Design a hand screw for a telescope, used in two places. Thread: M6 x 1.

- **Tube ring (two per telescope).** It passes a 6.6 mm hole in one 7 mm lug, crosses a 3 mm gap and screws into a second 7 mm lug. Its axis is 98 mm from the tube's axis, square to the plane where the ring parts. The outer lug's face is 8.5 mm from that plane. The ring's outside has a radius of 88 mm, and fingers must get round the head.
- **Saddle (one per telescope).** It screws through a jaw and presses its tip on a dovetail bar. The jaw's outer face is 14 mm from the bar.
- Load: 200 N of thrust on the bar, enough to keep 8 kg from sliding. By hand, without tools.
- Dew and frequent handling.
- 9,000 a year.

The shank's length comes from both places. Through the lugs it needs 7 + 3 + 7 = 17 mm, and in the saddle more than 14 mm, so that the head never meets the jaw before the tip meets the bar. At 18 mm it does both, with 4 mm to spare at the saddle.

For 200 N an M6 thread needs about 0.2 x 200 N x 6 mm = 0.24 Nm. On a 20 mm head that is 24 N at the rim, easy for fingers.

A head of that size on the lug's face would stand only 0.4 mm from the ring. A neck 12 mm across and 13 mm long carries it outwards, where the ring curves away and the gap grows from 2.7 to 6.6 mm. The neck's shoulder also seats round the 6.6 mm hole.

All of it is round, so it is turned from brass bar in one piece, knurled on the head, and chrome plated against dew and handling.

The part in OpenSCAD (millimetres):

```openscad
// Clamp knob.

$fn = 96;

clamp_shank = 18;
clamp_neck = 13;
clamp_l = 25;
clamp_head = 20;

shank_r = 3;
shank_chamfer = 0.7;
neck_r = 6;
head_chamfer = 0.8;

eps = 0.01;

module shank() {
    rotate_extrude()
        polygon([
            [0, -clamp_shank],
            [shank_r - shank_chamfer, -clamp_shank],
            [shank_r, -clamp_shank + shank_chamfer],
            [shank_r, eps],
            [0, eps]
        ]);
}

module neck() {
    cylinder(h = clamp_neck + eps, r = neck_r);
}

module head() {
    r = clamp_head / 2;
    rotate_extrude()
        polygon([
            [0, clamp_neck],
            [r - head_chamfer, clamp_neck],
            [r, clamp_neck + head_chamfer],
            [r, clamp_l - head_chamfer],
            [r - head_chamfer, clamp_l],
            [0, clamp_l]
        ]);
}

module knob() {
    union() {
        neck();
        shank();
        head();
    }
}

knob();
```
